This piece centres a small servo motor on a strain wave reducer in a robot's wrist and keeps the grease in. Datum: the reducer's flange face; the motor lies behind.

Reducer: 73 mm flange, pilot 38 h7 x 2, six M4 screws on a 65 circle, and a face O-ring of 46 inside diameter and 1.5 cord. Motor: its face is 12 behind, pilot 30 h7 x 2.5, four M3 x 10 screws through its 5 mm flange on a 46 circle. On its shaft runs a 12 mm sleeve, for a 12 x 20 x 4 lip seal. The wave generator's hub, 18 across, reaches 1 behind the datum.

The wrist's seat lies 9 behind the datum, with a 56 H7 bore beyond it. The M4 screws go through into that seat. The coupling takes up 0.1 mm of offset. Peak torque 17 N m. 100 a year.

Everything here hangs on one axis, so it is turned from 6061-T6 bar. The 38 and 30 mm pilot bores are H6 and within 0.02 of each other. With h7 pilots the shaft is at worst about 0.021 + 0.017 + 0.010 = 0.05 mm off centre, half of what the coupling allows.

The flange is 9 thick to meet the wrist's seat. A 56 mm spigot, 3 long, centres the whole drive there.

From the motor's side come the pilot bore, 3 deep, and behind it the 20 mm seat for the lip seal. A 16 mm hole lets the sleeve through. On the reducer's side the bore is 2.5 deep, which leaves 1.5 mm behind the hub.

The motor face has a groove, 2.2 wide and 1.1 deep, for an O-ring. The M3 threads are blind, because the reducer's O-ring runs right over them on the other face. The M4 screws pass through 4.5 mm holes.

CAD program (build123d, mm):

```python
"""Adapter 14."""

import math
from typing import NamedTuple
from build123d import *

FIT = 0.04  # play of a pilot, off the shaft
LEAD_IN = 0.5
PITCH = {3: 0.5, 4: 0.7, 5: 0.8, 6: 1, 8: 1.25, 10: 1.5}
TAP_DRILL = {3: 2.5, 4: 3.3, 5: 4.2, 6: 5, 8: 6.8, 10: 8.5}
CLEAR = {3: 3.4, 4: 4.5, 5: 5.5, 6: 6.6, 8: 9, 10: 11}
DRILL_POINT = 140
CORD, GROOVE_W, GROOVE_DEPTH = 1.5, 2.2, 1.1  # O-rings and their face grooves


class Gear(NamedTuple):
    """A housed cup-type strain wave unit. z = 0 is the motor side of its flange, and +z points to the output."""
    size: int
    flange_d: float
    flange_t: float
    body_d: float
    length: float
    pilot_d: float
    cup_d: float
    output_d: float
    output_t: float
    centre_d: float
    flange_screws: tuple  # thread, circle, count, first angle
    output_screws: tuple
    output_pin: tuple  # radius, angle
    ring_d: float
    grams: int


class Frame(NamedTuple):
    """A servo motor's flange size, with what goes on its shaft. z = 0 is the flange face, and +z points along the shaft."""
    width: float
    corner_d: float
    flange_t: float
    pilot_d: float
    pilot_h: float
    screws: tuple
    shaft_d: float
    shaft_l: float
    end_screw: int
    key: tuple  # width, length, start, depth of the seat
    sleeve_d: float
    hub_start: float
    washer: tuple  # diameter, thickness
    seal: tuple  # outside diameter, width
    adapter_t: float
    ring_d: float
    rotor_d: float
    brake_l: float
    encoder_l: float
    plug: tuple  # height, width, length


GEAR_14 = Gear(14, 73, 7, 56, 34, 38, 35, 42.5, 11, 11, (4, 65, 6, 0), (4, 23, 6, 30), (15, 0), 46, 520)
FRAME_40 = Frame(40, 54, 5, 30, 2.5, (3, 46, 4, 45), 8, 25, 3, (3, 8, 15, 1.8), 12, 11, (14, 1.5), (20, 4), 12, 33, 20, 22, 18, (8, 7.5, 14))
GEAR_PILOT_H = 2
ADAPTER_SPIGOT = {25: (84, 5), 20: None, 17: (60, 3), 14: (56, 3)}  # diameter, height; size 20 centres on its rim


def adapter_flange_t(gear, frame):
    return frame.adapter_t - (ADAPTER_SPIGOT[gear.size] or (0, 0))[1]


def polar(r, degrees):
    return r * math.cos(math.radians(degrees)), r * math.sin(math.radians(degrees))


def ring(d, count, first=0):
    return [polar(d / 2, first + 360 * k / count) for k in range(count)]


def up(z):
    return Plane.XY.offset(z)


def down(z):
    return Plane((0, 0, z), (1, 0, 0), (0, 0, -1))


class Holes(NamedTuple):
    """A set of like holes; the face looks out of the metal. kind: drill, ream, tap or seat (flat-bottomed)."""
    kind: str
    face: Plane
    spots: list
    d: float
    depth: float
    through: bool = True

    @property
    def drill_depth(self):
        """To the end of the full diameter."""
        if self.through or self.kind not in ("tap", "ream"):
            return self.depth
        return self.depth + (2 * PITCH[self.d] if self.kind == "tap" else 1)

    def places(self, lift=0):
        return [self.face.location * Pos(x, y, lift) for x, y in self.spots]


def bolt_circle(kind, face, screws, depth, through=True, d=None):
    thread, circle, count, first = screws
    return Holes(kind, face, ring(circle, count, first), d or (thread if kind == "tap" else CLEAR[thread]), depth, through)


def adapter_holes(gear, frame):
    return {"flange": bolt_circle("drill", up(0), gear.flange_screws, adapter_flange_t(gear, frame)),
            "motor": bolt_circle("tap", down(-frame.adapter_t), frame.screws, 2 * frame.screws[0] - 0.2, False)}


def outline(points, plane=Plane.XY):
    """A closed sketch. A third number rounds that corner, or chamfers it if it is negative."""
    with BuildSketch(plane) as sketch:
        Polygon(*[p[:2] for p in points], align=None)
        for x, y, *edge in points:
            if any(edge):
                corner = sketch.vertices().sort_by_distance((x, y))[0]
                fillet(corner, edge[0]) if edge[0] > 0 else chamfer(corner, -edge[0])
    return sketch.sketch


def turn(points, at=Plane.XY, mode=Mode.ADD):
    """Revolves an outline of (radius, height) about the plane's normal."""
    revolve(outline(points, Plane(at.origin, at.x_dir, -at.y_dir)), Axis(at.origin, at.z_dir), mode=mode)


def drill(*sets):
    for holes in sets:
        r, deep = holes.d / 2, holes.drill_depth
        core = TAP_DRILL[holes.d] / 2 if holes.kind == "tap" else r - 0.1
        points = [(0, 0), (r, 0), (r, -holes.depth)]
        if deep > holes.depth:
            points += [(core, -holes.depth), (core, -deep), (0, -deep - core / math.tan(math.radians(DRILL_POINT / 2)))]
        else:
            points += [(0, -holes.depth)]
        with BuildPart(mode=Mode.PRIVATE) as tool:
            turn(points)
        with Locations(*holes.places()):
            add(tool.part, mode=Mode.SUBTRACT)


def adapter_section(gear, frame):
    t, flange_t, rim = frame.adapter_t, adapter_flange_t(gear, frame), (gear.flange_d - FIT) / 2
    recess, pilot, seal_r = -GEAR_PILOT_H - 0.5, frame.pilot_h + 0.5 - t, frame.seal[0] / 2
    step = ADAPTER_SPIGOT[gear.size]
    back = [((step[0] - FIT) / 2, -flange_t), ((step[0] - FIT) / 2, -t, -LEAD_IN)] if step else []
    return [(seal_r - 2, recess), (gear.pilot_d / 2, recess), (gear.pilot_d / 2, 0, -LEAD_IN), (rim, 0, -LEAD_IN), (rim, -flange_t, -LEAD_IN), *back,
            (frame.pilot_d / 2, -t, -LEAD_IN), (frame.pilot_d / 2, pilot), (seal_r, pilot, -LEAD_IN), (seal_r, pilot + frame.seal[1]), (seal_r - 2, pilot + frame.seal[1])]


def ring_groove(ring_d, face):
    middle = (ring_d + CORD) / 2
    turn([(middle - GROOVE_W / 2, 0), (middle + GROOVE_W / 2, 0), (middle + GROOVE_W / 2, -GROOVE_DEPTH), (middle - GROOVE_W / 2, -GROOVE_DEPTH)], face, Mode.SUBTRACT)


gear = GEAR_14
frame = FRAME_40

with BuildPart() as adapter:
    turn(adapter_section(gear, frame))
    ring_groove(frame.ring_d, down(-frame.adapter_t))
    drill(*adapter_holes(gear, frame).values())

result = adapter.part
```
